- Job: close the back of a robot joint, keep its circuit board in place and carry a free-turning disc.
- Datum: output axis at the joint's front face; y toward the motor, z rearward, mm.
- Case: meets at z 28.7, 24.5 × 46.1, centred on y 10.2. Four straight steps inside its rim, 1.15 deep, leave 1.1 of wall and take the cover's lips. Two side openings there, x 10.8–16.3 and mirrored, y 16.1–30.7, need closing.
- Inside: motor to z 34 at y 21.45; board's back at z 24.1, with solder pins to z 26.1 at x ±14.2, y 19.65 to 27.15.
- Screws: four, 2 × 30, heads 3.8 across bearing at z 32.7; x ±8.8, y -9.8 and 30.2.
- Disc's bush: 5 mm bore on the output axis, z 35.8–39.3, held by a 2 × 6 screw whose head bears on the bush's flange at z 40.5; 50 N sideways at z 39.2.
- Brackets, 1 mm or thicker: bolt at z 32.7 with M2 × 6 screws and nuts at x ±15, y -5, 12.2, 29.4, and x ±8.6, y 35.6.
- Setting: floor dust. Quantity: 10,000 a year.

Closing, clamping and carrying the disc's bush fit in one PA6-GF30 moulding. The panel is 1.4 mm thick, with its inner face at z 34.3, so it clears the motor by 0.3. Its corners are cut away to seat the screw heads at z 32.7.

A 5 mm post carries the bush. With its 1.6 mm pilot, the side load gives 50 × 3.5 / 12.1 = 14 MPa at the root.

Fingers reach down to 0.1 from the board, so it is trapped without screws of its own.

Two bracket nuts sit directly over the side openings. There the cover grows lids that fill the openings with 0.1 play and also form the floors of those nut pockets. A well 1.5 deep in each lid takes the tip of the M2 × 6. These two pockets are closed front and back, so the mould needs a slide on each side; the other six are formed in the main pull.

The part in CadQuery (millimetres):

```python
"""Rear cover."""

import math
import cadquery as cq

AXIS_HEIGHT = 37.7
DEPTH = 35.7
FRONT_SEAM, REAR_SEAM = 7.5, 28.7
BODY_W, BODY_L, BODY_R = 23.8, 45.4, 1.3  # at the front seam
BODY_Y = 10.2  # from the output axis to the middle of the body
DRAFT, CORE_DRAFT = 1, 0.5
WALL = 1.7
COVER_WALL = 2
REAR_WALL = 1.4
LIP_W = 0.8
LIP_H = 1
LIP_SET_BACK = 4
SEAM_BREAK, ROOT_R = 0.15, 0.4
GROOVES, GROOVE_PITCH, GROOVE_W, GROOVE_DEPTH = 3, 1, 0.6, 0.2
REAR_BEVEL = (1.6, 2.4)  # of the rear panel's ends: along the case, and deep
FLANGE_W, FLANGE_T, FLANGE_SET_BACK = 35.5, 1.9, 3
FLANGE_END_W, FLANGE_R, FLANGE_EDGE = 27.4, 1, 0.35
LOBE_FLAT, LOBE_SLOPE, NOTCH_DEPTH = 7.4, 4.6, 3.2
MOUNT_HOLE, MOUNT_SPAN, MOUNT_PITCH = 2.4, 30, 17.2
MOUNT_Y, END_HOLE_Y = 12.2, 35.6  # the middle side hole, and the two end holes
NUT_POCKET, NUT_RIB = 4.15, 2  # the pocket takes an ISO 4032 M2 nut, 4 across flats
NUT_GRIP, NIB_R, NIB_X = 3.75, 0.4, 0.5  # two nibs in each pocket pinch the nut's flats, so that it stays without its screw
CASE_SCREW_X = 8.8
CASE_SCREW_L = 40
BOSS_R, SCREW_CLEAR, SCREW_PILOT, HEAD_ROOM_R = 2.05, 2.2, 1.6, 2.1
SOCKET_W = 4.9
SOCKET_X, SOCKET_Y, SOCKET_PIN_SET = 14.2, 23.4, 1.8  # the row of pins, and from it to the outer face
HOUSING_X, HOUSING_WALL = 17.3, 1
SOCKET_PLAY = 0.3
TAB_ROOM_L = 14.6  # room for the board's tab
LID_T, LID_PLAY, LID_CORE_W, LID_WEB_L = 0.9, 0.1, 1.4, 9.6  # the lid shuts that room, and is the floor of the lower nut pocket
TIP_ROOM = 1.5  # a well in that floor takes the tip of an M2x6 that comes through a bracket of 1 or more
DISC_T = 2.2
IDLER_GAP = 1.3
IDLER_POST_D = 5
IDLER_FLOAT = 0.1
END_FLOAT = 0.1
SEAT_WALL = 1.2
RIB_T = 1
BOARD_Z = 23.1
BOARD_T = 1
BOARD_RIB_SPAN = 8
FINGER_X, FINGER_T, FINGER_L = 11.1, 1.1, 10
REAR_FLANGE_Z = DEPTH - FLANGE_SET_BACK
REAR_PARTING = REAR_FLANGE_Z - FLANGE_T
BOARD_HELD_Z = BOARD_Z + BOARD_T + END_FLOAT
IDLER_END = DEPTH + IDLER_GAP + DISC_T


def slope(angle):
    return math.tan(math.radians(angle))


SPREAD = (REAR_SEAM - FRONT_SEAM) * slope(DRAFT)  # each side of the body grows so much toward the rear
REAR_W, REAR_L = BODY_W + 2 * SPREAD, BODY_L + 2 * SPREAD
CASE_SCREWS = [(x * CASE_SCREW_X, BODY_Y + y * CASE_SCREW_L / 2) for y in (-1, 1) for x in (-1, 1)]
SIDE_HOLES = [(MOUNT_SPAN / 2, MOUNT_Y + k * MOUNT_PITCH) for k in (-1, 0, 1)]
MOUNTS = [  # each mounting hole, turned the way its nut pocket opens
    *((x, y, 0) for x, y in SIDE_HOLES),
    *((-x, y, 180) for x, y in SIDE_HOLES),
    *((side * MOUNT_PITCH / 2, END_HOLE_Y, 90) for side in (-1, 1)),
]
SOCKET_BACK = SOCKET_X + SOCKET_PIN_SET - SOCKET_W - SOCKET_PLAY
ROOM_X = HOUSING_X - HOUSING_WALL  # the inside of a socket housing


def prism(sketch, start, end, draft=0):
    """Extrudes a sketch from one depth to another, narrowing by the draft."""
    return cq.Workplane("XY", origin=(0, 0, start)).placeSketch(sketch).extrude(end - start, taper=draft)


def circles(d, places=((0, 0),)):
    return cq.Sketch().push(list(places)).circle(d / 2)


def rectangles(w, length, places, r=0):
    sketch = cq.Sketch().push(places).rect(w, length).reset()
    return sketch.vertices().fillet(r).reset() if r else sketch


def turned(points):
    """A solid of revolution about Z through (diameter, z) points."""
    return cq.Workplane("XZ").polyline([(d / 2, z) for d, z in points]).close().revolve(360, (0, 0, 0), (0, 1, 0))


def lead_in(d, z, way, size=0.3):
    """The chamfer at the mouth of a hole that runs from depth z in the direction way."""
    return turned([(0, z), (d + 2 * size, z), (d, z + way * size), (0, z + way * size)])


def body_outline(w, length):
    return rectangles(w, length, [(0, BODY_Y)], BODY_R + (w - BODY_W) / 2)


def cut_corners(w, length, r, corner=0.3):
    """A rectangle on the body's middle, less a block of radius r round each case screw."""
    x, y = CASE_SCREW_X - r + 0.1, CASE_SCREW_L / 2 - r + 0.1
    inner = cq.selectors.BoxSelector((-x, BODY_Y - y, -1), (x, BODY_Y + y, 1))
    blocks = [(x + math.copysign(5, x), y + math.copysign(5, y - BODY_Y)) for x, y in CASE_SCREWS]
    return (
        cq.Sketch()
        .push([(0, BODY_Y)])
        .rect(w, length)
        .reset()
        .push(blocks)
        .rect(10 + 2 * r, 10 + 2 * r, mode="s")
        .reset()
        .vertices(-inner)
        .fillet(corner)
        .reset()
        .vertices(inner)
        .fillet(r)
        .reset()
    )


def chamber(w, length, wall=WALL, boss_r=BOSS_R, corner=2 * ROOT_R):
    """The room inside a body of this size."""
    return cut_corners(w - 2 * wall, length - 2 * wall, boss_r, corner)


def lips(w, length):
    """Four straight lips along the inside of a cover's walls."""
    across, along = (w + LIP_W) / 2 - COVER_WALL, (length + LIP_W) / 2 - COVER_WALL
    side = CASE_SCREW_L - 2 * LIP_SET_BACK
    end = 2 * CASE_SCREW_X - 2 * LIP_SET_BACK
    return (
        cq.Sketch()
        .push([(-across, BODY_Y), (across, BODY_Y)])
        .rect(LIP_W, side)
        .reset()
        .push([(0, BODY_Y - along), (0, BODY_Y + along)])
        .rect(end, LIP_W)
        .reset()
    )


def flange_outline(length):
    """Three lobes a side, flush with the top of a body of this length."""
    top, edge = BODY_Y - length / 2, FLANGE_W / 2
    half = [(FLANGE_END_W / 2, top), (edge, top + LOBE_SLOPE)]
    for _, y in SIDE_HOLES[:2]:
        half += [(edge, y + LOBE_FLAT / 2), (edge - NOTCH_DEPTH, y + MOUNT_PITCH / 2), (edge, y + MOUNT_PITCH - LOBE_FLAT / 2)]
    half += [(edge, AXIS_HEIGHT - LOBE_SLOPE), (FLANGE_END_W / 2, AXIS_HEIGHT)]
    points = half + [(-x, y) for x, y in reversed(half)]
    return cq.Sketch().polygon(points + points[:1]).vertices().fillet(FLANGE_R).reset()


def nut_ribs(nibbed):
    """Two ribs with a nut pocket between them, open toward +X; if nibbed, with an upright nib on both walls."""
    corner, half = NUT_POCKET / math.sqrt(3), NUT_POCKET / 2
    height = REAR_PARTING - REAR_SEAM
    base = cq.Workplane("XY", origin=(0, 0, REAR_SEAM))
    pocket = base.polyline([(-corner, 0), (-corner / 2, -half), (5, -half), (5, half), (-corner / 2, half)]).close().extrude(height)
    ribs = base.rect(7.4, NUT_POCKET + 2 * NUT_RIB).extrude(height).cut(pocket)
    if nibbed:
        nib_y = NUT_GRIP / 2 + NIB_R
        ribs = ribs.union(base.pushPoints([(NIB_X, -nib_y), (NIB_X, nib_y)]).circle(NIB_R).extrude(height))
    return ribs


def grooves(top):
    """The three fine grooves in the drafted top face."""
    face = cq.Plane(origin=(0, top, REAR_PARTING), xDir=(-1, 0, 0), normal=(0, slope(DRAFT), 1))
    low, left, right = (0, -GROOVE_DEPTH), (-0.75 * GROOVE_W, GROOVE_DEPTH / 2), (0.75 * GROOVE_W, GROOVE_DEPTH / 2)
    sketch = cq.Sketch().rarray(GROOVE_PITCH, 1, GROOVES, 1).polygon([low, right, left, low]).reset()
    return cq.Workplane(face).placeSketch(sketch).extrude((DEPTH - REAR_PARTING) / math.cos(math.radians(DRAFT)))


def tip_well():
    """On +X: the room for the screw's tip in the floor of the lower nut pocket, out to the lid's edges."""
    x, y = (v - MOUNT_HOLE / 2 for v in SIDE_HOLES[-1])
    w, length = FLANGE_W / 2 - x, (MOUNT_HOLE + NUT_POCKET) / 2
    return rectangles(w, length, [(x + w / 2, y + length / 2)])


def lying_nibs():
    """On +X: the nibs of the lower nut pocket run the way it opens, and taper toward its mouth."""
    x, y = SIDE_HOLES[-1]
    nib = turned([(0, -2), (2 * NIB_R, -2), (2 * NIB_R, NIB_X), (NIB_R / 2, NIB_X + 1), (0, NIB_X + 1)])
    nib = nib.rotate((0, 0, 0), (0, 1, 0), 90)
    return [nib.translate((x, y + side * (NUT_GRIP / 2 + NIB_R), (REAR_SEAM + REAR_PARTING) / 2)) for side in (-1, 1)]


def housing_lid():
    """On +X: a cored web under the flange, a lid that fills the mouth of the socket housing, and a finger across the board's tab."""
    length, inner, outer = TAB_ROOM_L - 2 * LID_PLAY, SOCKET_BACK + LID_PLAY, ROOM_X - LID_PLAY
    start, end, underside = SOCKET_Y - length / 2, SOCKET_Y + length / 2, REAR_SEAM - LID_T
    well_x, well_y = (v - MOUNT_HOLE / 2 - LID_T for v in SIDE_HOLES[-1])
    web = rectangles(FLANGE_W / 2 - inner, LID_WEB_L, [((FLANGE_W / 2 + inner) / 2, start + LID_WEB_L / 2 - 0.4)])
    plate = rectangles(outer - inner, length, [((outer + inner) / 2, SOCKET_Y)])
    well = rectangles(outer - well_x, end - well_y, [((outer + well_x) / 2, (end + well_y) / 2)])
    finger = rectangles(outer - FINGER_X - 0.4, FINGER_T, [((outer + FINGER_X) / 2 - 0.1, start + 0.8)])
    core = rectangles(LID_CORE_W, LID_WEB_L - 2.6, [((REAR_W + LID_CORE_W) / 2, start + LID_WEB_L / 2 + 0.2)], ROOT_R)
    return (
        prism(web, REAR_PARTING, REAR_SEAM)
        .intersect(prism(flange_outline(REAR_L), REAR_PARTING, REAR_SEAM))
        .union(prism(plate, REAR_SEAM, underside))
        .union(prism(well, underside, underside - TIP_ROOM))
        .cut(prism(tip_well(), REAR_SEAM, REAR_SEAM - TIP_ROOM))
        .union(prism(finger, underside, BOARD_HELD_Z, CORE_DRAFT))
        .cut(prism(core, underside, REAR_PARTING, DRAFT))
    )


top, bottom = BODY_Y - REAR_L / 2, BODY_Y + REAR_L / 2
along, deep = REAR_BEVEL
floor = DEPTH - REAR_WALL

bevels = (
    cq.Workplane("YZ")
    .polyline([(top - along, DEPTH - 2 * deep), (bottom + along, DEPTH - 2 * deep), (bottom - along, DEPTH), (top + along, DEPTH)])
    .close()
    .extrude(REAR_W, both=True)
)
flange = prism(flange_outline(REAR_L), REAR_PARTING, REAR_FLANGE_Z, DRAFT).faces(">Z").edges().fillet(FLANGE_EDGE)
skirt = prism(body_outline(REAR_W, REAR_L), REAR_PARTING, REAR_SEAM).faces("<Z").edges().chamfer(SEAM_BREAK)
cover = prism(cut_corners(REAR_W, REAR_L, HEAD_ROOM_R), REAR_PARTING, DEPTH, DRAFT).intersect(bevels).union(flange).union(skirt)

under_flange = prism(flange_outline(REAR_L), REAR_PARTING, REAR_SEAM)
for x, y, turn in MOUNTS:
    ribs = nut_ribs(nibbed=y != SIDE_HOLES[-1][1]).rotate((0, 0, 0), (0, 0, 1), turn).translate((x, y, 0))
    cover = cover.union(under_flange.intersect(ribs))
for nib in lying_nibs():
    cover = cover.union(nib).union(nib.mirror("YZ"))
cover = cover.cut(prism(circles(MOUNT_HOLE, [(x, y) for x, y, _ in MOUNTS]), REAR_PARTING, REAR_FLANGE_Z))
cover = cover.cut(grooves(top))

# room for the motor's end, lips, the housings' lids, fingers that hold the board down, and the idler's post
seat = cut_corners(REAR_W - 2 * COVER_WALL, REAR_L - 2 * WALL - 1, HEAD_ROOM_R + SEAT_WALL, 2 * ROOT_R)
room = prism(seat, REAR_FLANGE_Z - WALL, floor, DRAFT).faces(">Z").edges().fillet(ROOT_R)
fingers = rectangles(FINGER_T, FINGER_L, [(side * (FINGER_X + 0.1), SOCKET_Y - 1.6) for side in (-1, 1)])
lid = housing_lid()
ribs = [(side * BOARD_RIB_SPAN / 2, top + WALL) for side in (-1, 1)]
cover = (
    cover.cut(prism(chamber(REAR_W, REAR_L, COVER_WALL), REAR_SEAM, REAR_FLANGE_Z - WALL))
    .cut(room)
    .union(prism(lips(REAR_W, REAR_L), REAR_SEAM, REAR_SEAM - LIP_H))
    .union(prism(fingers, REAR_SEAM, BOARD_HELD_Z, CORE_DRAFT))
    .union(lid)
    .union(lid.mirror("YZ"))
    .union(prism(rectangles(RIB_T + 0.2, 3, [(x, y + 0.8) for x, y in ribs]), floor, REAR_SEAM, CORE_DRAFT))
    .union(prism(rectangles(RIB_T + 0.1, 1.6, [(x, y + 1) for x, y in ribs]), REAR_SEAM, BOARD_HELD_Z, CORE_DRAFT))
    .union(prism(circles(IDLER_POST_D), DEPTH, IDLER_END + IDLER_FLOAT, CORE_DRAFT))
    .cut(prism(circles(SCREW_PILOT), floor, IDLER_END + IDLER_FLOAT))
    .cut(prism(circles(SCREW_CLEAR, CASE_SCREWS), REAR_SEAM, REAR_FLANGE_Z))
    .cut(lead_in(SCREW_PILOT, IDLER_END + IDLER_FLOAT, -1))
)

result = cover
```
